The tilt body is the last link but one of a milling robot. It swings between the cheeks of a fork and carries the unit that turns the tool. The datum is where the tilt axis crosses the tool axis; forward is positive.

The fork's gap is 212 mm wide and closes 268 mm behind the datum. On each side a hub with a 115 mm pilot bolts on at 103 mm, with twelve M8 on a 139 circle. Under each hub lies a 2 mm shim, ground to the gap as measured. The bearings must not be strained if the sides don't line up exactly.

The tool unit bolts on 134 mm ahead. It is 204 wide, from 172 below the axis to 125 above. Its two 70 mm square motors reach back to −100, centred 49 to each side and 120 below. A 35 mm cable bundle enters along the tilt axis on one side and must be clamped there. That side also takes an M6 earth stud, inside and next to the clamp, and outside a 6 mm seat for a laser tracker's reflector.

Tilt torque peaks at 2,200 Nm. Coolant mist is present. 100 a year.

The motors decide the shape: a hollow box with a deep belly, open in front so that the tool unit slides in with its motors. Ductile iron keeps it stiff, and sand casting gives the closed back and sides in one piece. The facets round the sides carry draft from a middle parting, and the core bears in the mouth and in both hub bores. A flat back, which would run up to 88 mm to each side of the parting, would have no draft. So the back is crowned by 2 mm at the parting, or 1.3 degrees, and reaches to −154; the fork leaves ample room for that. Its wall grows to 11 mm in the middle. The front face, which runs 102 mm to each side, is milled flat. There the pattern needs 2.3 mm more at the parting, which is milled off with the 3 mm of stock.

Walls are 9 mm. A box of about 204 × 290 mm with such walls has a section modulus near 700,000 mm³, so the peak torque bends it with only about 3 MPa. Stiffness and sound casting set the wall. Under the hubs it grows to 22 mm, for through threads.

One hub recess is bored to 115 mm and locates. The other is 0.8 mm larger, so that its hub can find its own centre before it is screwed down. On the locating side, a 50 mm way lets the bundle in, with a machined seat and two M5 threads for its clamp. Seven M6 threads and two dowel holes take the tool unit. Four 6.6 mm holes through the sides are for the milling fixture; rubber plugs close them afterwards, against the mist.

CAD program (FreeCAD, mm):

```python
"""Tilt body."""

import math
import FreeCAD as App
import Part
from FreeCAD import Vector

STOCK = 3  # on cast faces that are machined
LEAD = 1  # lead-in chamfers
PITCH = {5: 0.8, 6: 1}
CLEAR = {6: 6.6}
GAUGE_SEAT = (6, 10)  # one in each link's far side, for a laser tracker's reflector: the encoders' zeros are set from them
BEARING_BORE, BEARING_HOLES, BEARING_INNER_CIRCLE, BEARING_SCREW = 115, 12, 139, 8
HUB_FLOAT = 0.4
A5_FACE, A5_PILOT = 103, 3
A6_START = 134
TILT_TOOLING = [(-100, -70), (40, -115)]
TILT_HALF, TILT_WALL, TILT_CROWN = 102, 9, 2  # the crown gives the back its draft: so much further out at the parting
TILT_ROWS = [(-152, -112, -30, 88, 20, 14), (-124, -170, 52, TILT_HALF, 40, 22), (-50, -172, 116, TILT_HALF, 52, 22), (A6_START + STOCK, -172, 125, TILT_HALF, 56, 22)]  # x, bottom, top, half width, chamfers
TILT_MOUTH = [(-86, -150), (-78, -158), (-12, -158), (0, -146), (12, -158), (78, -158), (86, -150), (86, 55), (40, 102), (-40, 102), (-86, 55)]
A6_SCREWS = [(-28, 115), (28, 115), (-93, -74), (93, -74), (-93, -128), (93, -128), (0, -161)]
A6_DOWELS = [(-94, 20), (94, -30)]
TILT_BOSS, TILT_CABLE_HOLE, TILT_CLAMP = 22, 25, A5_FACE - A5_PILOT - 2  # the wall under the hubs; the cable way and its clamp's seat
DISC_A5_CIRCLE = 33
DISC_A5_TURN = 111
LINK_EARTH = (-40, 0)  # a stud beside the link's clamp
FAR = App.Placement(Vector(0, 0, 0), App.Rotation(Vector(1, 0, 0), -90))
NEAR = App.Placement(Vector(0, 0, 0), App.Rotation(Vector(1, 0, 0), 90))
FRONT = App.Placement(Vector(0, 0, 0), App.Rotation(Vector(1, 1, 1), 120))


def polar(radius, angles):
    return [(radius * math.cos(math.radians(a)), radius * math.sin(math.radians(a))) for a in angles]


def circle(radius, count):
    """A bolt circle that straddles the axes."""
    return polar(radius, [(k + 0.5) * 360 / count for k in range(count)])


def outline(points):
    """A closed wire through points."""
    return Part.makePolygon(points + points[:1])


def turned(profile, plane, at=((0, 0),)):
    """Revolves (radius, level) points about the plane's normal, at each spot."""
    face = Part.Face(outline([Vector(r, 0, level) for r, level in profile]))
    solid = face.revolve(Vector(0, 0, 0), Vector(0, 0, 1), 360)
    return [solid.transformed((plane * App.Placement(Vector(x, y, 0), App.Rotation())).toMatrix()) for x, y in at]


def boss(radius, start, end, plane, at=((0, 0),), bore=0, taper=0):
    return turned([(bore, start), (radius, start), (radius - taper, end), (bore, end)], plane, at)


def tapered(sections):
    """A ruled loft along X through (level, outline) sections."""
    loft = Part.makeLoft([outline([Vector(x, y, z) for y, z in points]) for x, points in sections], True, True)
    # the upright sides are made true planes, each in one piece
    faces = []
    for face in loft.Faces:
        if face.BoundBox.YLength < 0.01:
            face = Part.Face(outline([v.Point for v in face.OuterWire.OrderedVertexes]))
        faces.append(face)
    skin = Part.makeCompound(faces)
    skin.sewShape()
    return Part.makeSolid(skin.Shells[0]).removeSplitter()


def inset(points, by):
    """An anticlockwise outline with every side moved inward."""
    flat = [Vector(x, y, 0) for x, y in points]
    normals = [Vector(0, 0, 1).cross(b - a).normalize() for a, b in zip(flat, flat[1:] + flat[:1])]
    shifted = [p + (normals[k - 1] + normals[k]) * (by / (1 + normals[k - 1].dot(normals[k]))) for k, p in enumerate(flat)]
    return [(q.x, q.y) for q in shifted]


def blind(plane, points, size, core, extra, top, depth, way=1):
    """Holes with a narrower core that runs on below them to a drill point."""
    profile = [(0, 0), (size / 2, 0), (size / 2, depth), (core, depth), (core, depth + extra), (0, depth + extra + 0.6 * core)]
    return turned([(r, top - way * d) for r, d in profile], plane, points)


def tapped(plane, points, size, top, way=1, depth=None):
    """Threads are drawn at their major diameter."""
    return blind(plane, points, size, (size - PITCH[size]) / 2, 2 * PITCH[size], top, depth or 2 * size + 3, way)


def reamed(plane, points, size, top, depth):
    return blind(plane, points, size, size / 2 - 0.1, 1, top, depth)


def bored(plane, cored, radius, top, floor):
    """A bore with a lead-in."""
    return turned([(cored, floor), (radius, floor), (radius, top - LEAD), (radius + LEAD, top), (cored, top)], plane)


def facets(bottom, top, half, upper, lower):
    """Section of the tilt body: eight facets, with a ridge of draft above and below."""
    side = [(half - lower, bottom + 2), (half, bottom + lower), (half, top - upper), (half - upper, top - 2)]
    return [(0, bottom), *side, (0, top), *((-y, z) for y, z in side[::-1])]


def tilt_body():
    x0, half = TILT_ROWS[0][0], TILT_ROWS[0][3]
    back = [a + (a - b) / 7 for a, b in zip(*TILT_ROWS[:2])]  # the rear facets run on past the crown, which is then cut
    part = tapered([(x, facets(*row)) for x, *row in (back, *TILT_ROWS[1:])])
    crown = [(x0 - TILT_CROWN, 0), (x0 + TILT_CROWN, 2 * half), (x0 - 20, 2 * half), (x0 - 20, -2 * half), (x0 + TILT_CROWN, -2 * half)]
    part = part.cut(Part.Face(outline([Vector(x, y, -200) for x, y in crown])).extrude(Vector(0, 0, 400)))
    for plane in (NEAR, FAR):
        part = part.fuse(boss(88, 60, A5_FACE + STOCK, plane, taper=4))
    return part.removeSplitter()


def tilt_room():
    levels = [TILT_ROWS[0][0] + TILT_WALL, TILT_ROWS[1][0] + 6, TILT_ROWS[2][0] + 3, A6_START - 22]
    part = tapered([(x, inset(facets(*row[1:]), TILT_WALL)) for x, row in zip(levels, TILT_ROWS)])
    mouth = Part.Face(outline([Vector(A6_START - 30, y, z) for y, z in TILT_MOUTH]))
    part = part.fuse(mouth.extrude(Vector(80, 0, 0)))
    for plane, hole in ((NEAR, 50), (FAR, TILT_CABLE_HOLE)):
        part = part.cut(boss(80, A5_FACE - TILT_BOSS, A5_FACE + STOCK, plane))
        part = part.fuse(boss(hole, 50, A5_FACE + 40, plane))
    part = part.fuse(boss(50, TILT_CLAMP + STOCK, A5_FACE + 40, FAR))
    return part.removeSplitter()


part = tilt_body().cut(tilt_room())

# hub faces, with a recess on the near side and a pilot on the far side
for plane, play in ((NEAR, HUB_FLOAT), (FAR, 0)):
    part = part.cut(boss(96, A5_FACE, A5_FACE + STOCK + 1, plane, bore=BEARING_BORE / 2 - 12))
    part = part.cut(bored(plane, BEARING_BORE / 2 - 8, BEARING_BORE / 2 + play, A5_FACE, A5_FACE - A5_PILOT - 2))

# clamp seat
part = part.cut(boss(52, TILT_CLAMP, TILT_CLAMP + STOCK + 1, FAR, bore=TILT_CABLE_HOLE - 4))

# housing face
part = part.cut(boss(196, A6_START, A6_START + STOCK + 1, FRONT, bore=80))

holes = []
# hub screws
for plane in (NEAR, FAR):
    holes += boss(BEARING_SCREW / 2, A5_FACE - TILT_BOSS, A5_FACE, plane, circle(BEARING_INNER_CIRCLE / 2, BEARING_HOLES))
# clamp screws
holes += tapped(FAR, polar(DISC_A5_CIRCLE, (DISC_A5_TURN + 90, DISC_A5_TURN + 270)), 5, TILT_CLAMP, depth=11)
# gauge seat
holes += reamed(FAR, [(A6_START - 11, 100)], GAUGE_SEAT[0], TILT_HALF, GAUGE_SEAT[1])
# earth stud
holes += tapped(FAR, [LINK_EARTH], 6, A5_FACE - TILT_BOSS, -1, 11)
# tooling holes
for side in (-1, 1):
    holes += boss(CLEAR[6] / 2, side * (TILT_HALF - TILT_WALL), side * TILT_HALF, NEAR, TILT_TOOLING)
# housing screws
holes += tapped(FRONT, A6_SCREWS, 6, A6_START)
# dowel holes
holes += reamed(FRONT, A6_DOWELS, 6, A6_START, 12)

result = part.cut(holes).removeSplitter()
Part.show(result)
```
